- Takes the heat of a mower's power board out through the floor of a sealed housing, and closes the opening there.
- Datum: tops of four plastic screw bosses at (±21, ±69) mm; up is positive, x is the travel direction.
- Opening: 40 × 108 mm, corners 6 mm. Its flat rim is at −1.5 and carries a 2 mm rubber gasket, 5 mm wide. The floor's underside is at −17.5. At the highest cut the cutting disc's guard lies under the opening, 7 mm below the floor at its nearest; at the lowest cut it is 40 mm further down.
- Board: 60 × 156 mm, underside at 6, screwed through the same four points with 5 mm screws. A soft thermal pad, 28 × 116 mm, lies under its transistors.
- Heat: 4 W, which is 5% of the 78 W mean draw. Stay below 90 °C in 40 °C air.
- Splashes, clippings, hose water. No fan.
- 50,000 a year.

Four watts through the bare opening would be too much: 4 / (0.0043 m² × 8 W/m²K) is a rise of 116 K. Nine fins bring the wetted surface to about 0.0125 m², and the rise to 40 K, so about 80 °C. The 8 W/m²K is my assumption and needs a test, with the disc's guard at its highest, where it hinders the air most.

Plate, fins and board posts in one piece, at this volume, mean die casting in A380. The fins are 28 mm long and 16.5 mm deep, and taper from 3.4 to 2 mm so that they release. They lie along the travel direction, 12 mm apart, which leaves over 8 mm for clippings to fall out. They end 1 mm inside the floor.

The 3 mm plate rests on the bosses, so near them the gasket is squeezed to 1.5 mm however hard the screws are turned. Halfway along the long sides the gasket can bow the plate away. Solid rubber, 2 mm high, takes about 5 N/mm for its 0.5 mm squeeze, or 1080 N on the two sides. Between screws 138 mm apart this would bow the plate (about 280 mm⁴ with its lip and frame) by 5 × 1080 × 138³ / (384 × 71,000 × 280) = 1.9 mm, so most of the squeeze would be lost there and hose water could get in. I therefore ask the gasket's designer for closed-cell EPDM foam in place of the rubber, 3 mm high and 5 mm wide: at about 0.5 N/mm, or 108 N on the two sides, the plate bows by 0.2 mm, and 1.3 mm of the 1.5 mm squeeze is left. The foam lies in the same 1.5 mm gap, so the casting needs no change for it. The gasket must be changed before the part is made: with the 2 mm rubber, hose water can get in. A lip enters the opening with about 0.4 mm of play all round and centres the casting.

Four posts lift the board to 6 mm, and a low frame keeps the thermal pad in place.

The part in CadQuery (millimetres):

```python
"""Heat sink. Heights count from the lawn: the datum, the tops of the screw bosses, is at z = 105.5."""

import math
import cadquery as cq

WALL = 3.0
DRAFT = math.tan(math.radians(1.5))
FLOOR_Z = 88
SINK_WINDOW = (40, 108, 6)  # width, length, corner radius
SINK_SCREW = (21, 69)
PLINTH_Z = 104
SINK_Z, POWER_BOARD, POWER_Z, THERMAL_PAD = 105.5, (60, 156, 6), 111.5, (28, 116, 3)


def outline(size, z, inset):
    """A rounded rectangle at height z, drawn in by inset."""
    width, length, radius = size
    return (
        cq.Sketch()
        .rect(width - 2 * inset, length - 2 * inset)
        .vertices()
        .fillet(radius - inset)
        .moved(cq.Location((0, 0, z)))
    )


def prism(size, z0, z1, draft, inset=0.0):
    """A body on one outline that narrows by draft from z0 toward z1."""
    return (
        cq.Workplane("XY")
        .placeSketch(outline(size, z0, inset), outline(size, z1, inset + draft * abs(z1 - z0)))
        .loft(ruled=True)
    )


def ring(size, z0, z1, outer, inner, draft):
    """A wall along an outline, between two insets; draft thins it toward z1."""
    return prism(size, z0, z1, draft, outer).cut(prism(size, z0, z1, -draft, inner))


def pegs(d, z0, z1, draft):
    """A cone at each screw that narrows by draft from z0 toward z1."""
    x, y = SINK_SCREW
    return (
        cq.Workplane("XY")
        .workplane(offset=z0)
        .pushPoints([(-x, y), (-x, -y), (x, y), (x, -y)])
        .circle(d / 2)
        .extrude(z1 - z0, taper=math.degrees(math.atan(draft)))
    )


sink = (
    prism(POWER_BOARD, SINK_Z, SINK_Z + WALL, DRAFT, 1.5)
    .union(pegs(11, SINK_Z + 1, POWER_Z, 2 * DRAFT))
    .union(ring(SINK_WINDOW, SINK_Z + 1, PLINTH_Z - 1.5, 0.2, 2.4, 2 * DRAFT))
    .union(ring(THERMAL_PAD, SINK_Z + 2, SINK_Z + WALL + 1.5, -2.2, -0.1, 2 * DRAFT))
)

fin = prism((28, 3.4, 1.6), SINK_Z + 1, FLOOR_Z + 1, 0.04)
for y in range(-48, 49, 12):
    sink = sink.union(fin.translate((0, y, 0)))

sink = sink.cut(pegs(5.6, SINK_Z - 1, POWER_Z + 1, -2 * DRAFT))

result = sink
```
